The nose of a pipe crawler rolls about its push cable. A motor pinion drives a gear on the nose's hollow shaft, but the two stand too far apart to mesh. This part bridges them. Datum: the roll axis, y sideways, z up.

- Shaft gear: 28 teeth, module 1, at 0, 0. Pinion: 20 teeth at y 21, z −39. Both are 6.5 mm wide.
- This part's axis: y 3.4, z −25.8.
- It turns on a pressed-in bronze bush, 10 mm outside, on a fixed 8 mm stud with 7 mm between wall and head.
- Tooth force up to 300 N, either way, at about 6 rpm.
- The gear case is packed with grease but has an open running gap, so some sewage gets in.
- One per crawler, 60 a year.

The axis lies 26 mm from the shaft gear and 22 mm from the pinion. Both distances give 24 teeth.

Because sewage reaches the grease, plain gear steel would rust. Soft stainless would wear, and this gear meets both neighbours. Stainless 420 resists rust and can be hardened, so I take that.

The width is 6.5 mm, like the mating gears, which leaves 0.5 mm of end play on the stud. At 300 N the tooth root sees about 300/(6.5 × 0.34) = 136 MPa, which is easy for hardened steel.

It is a plain disc without a hub, since the torque only passes from tooth to tooth. The blank is turned and reamed and the teeth hobbed. Hardening moves the bore a little, so it is ground to 10 mm afterwards for the bush's press fit.

The model, in FreeCAD:

```python
"""Roll idler, drawn about its own axis: the origin is the centre of one face, and z runs along the axis, not up as in the brief."""

import FreeCAD as App
import Part
from FreeCAD import Vector
from math import acos, cos, degrees, pi, radians, sin, tan

MODULE, BACKLASH = 1, 0.08      # all spur gears
IDLER_BORE = 10
ROLL_TEETH = 24
ROLL_GEAR_W = 6.5


def polar(r, angle):
    return Vector(r * cos(radians(angle)), r * sin(radians(angle)), 0)


def drill(shape, places, d, depth, lead=0):
    """Holes down from each place, with a lead-in chamfer if one is given."""
    for place in places:
        shape = shape.cut(Part.makeCylinder(d / 2, depth, place - Vector(0, 0, depth)))
        if lead:
            shape = shape.cut(Part.makeCone(d / 2, d / 2 + lead, lead, place - Vector(0, 0, lead)))
    return shape


def half_tooth(teeth, module, r, backlash=BACKLASH):
    """Half the angle that an involute tooth spans at radius r."""
    involute = lambda a: tan(a) - a
    base = teeth * module / 2 * cos(radians(20))
    return degrees((pi / 2 - backlash / module) / teeth + involute(radians(20)) - involute(acos(min(1, base / r))))


def gear(teeth, start, width):
    """Involute spur teeth along z, the first one on +x."""
    pitch = teeth * MODULE / 2
    root, tip = pitch - 1.25 * MODULE, pitch + MODULE
    foot = max(root, pitch * cos(radians(20)))
    edges = []
    for k in range(teeth):
        point = lambda r, way, tooth=k: polar(r, 360 / teeth * tooth + way * half_tooth(teeth, MODULE, r))
        if foot > root:
            edges.append(Part.LineSegment(point(root, -1), point(foot, -1)).toShape())
        edges.append(Part.Arc(point(foot, -1), point((foot + tip) / 2, -1), point(tip, -1)).toShape())
        edges.append(Part.LineSegment(point(tip, -1), point(tip, 1)).toShape())
        edges.append(Part.Arc(point(tip, 1), point((foot + tip) / 2, 1), point(foot, 1)).toShape())
        if foot > root:
            edges.append(Part.LineSegment(point(foot, 1), point(root, 1)).toShape())
        edges.append(Part.LineSegment(point(root, 1), point(root, -1, k + 1)).toShape())
    face = Part.Face(Part.Wire(edges))
    return face.translated(Vector(0, 0, start)).extrude(Vector(0, 0, width))


teeth = ROLL_TEETH
width = ROLL_GEAR_W
bore = IDLER_BORE

wheel = gear(teeth, 0, width)
wheel = drill(wheel, [Vector(0, 0, width)], bore, width, 0.3)

result = wheel
Part.show(result)
```
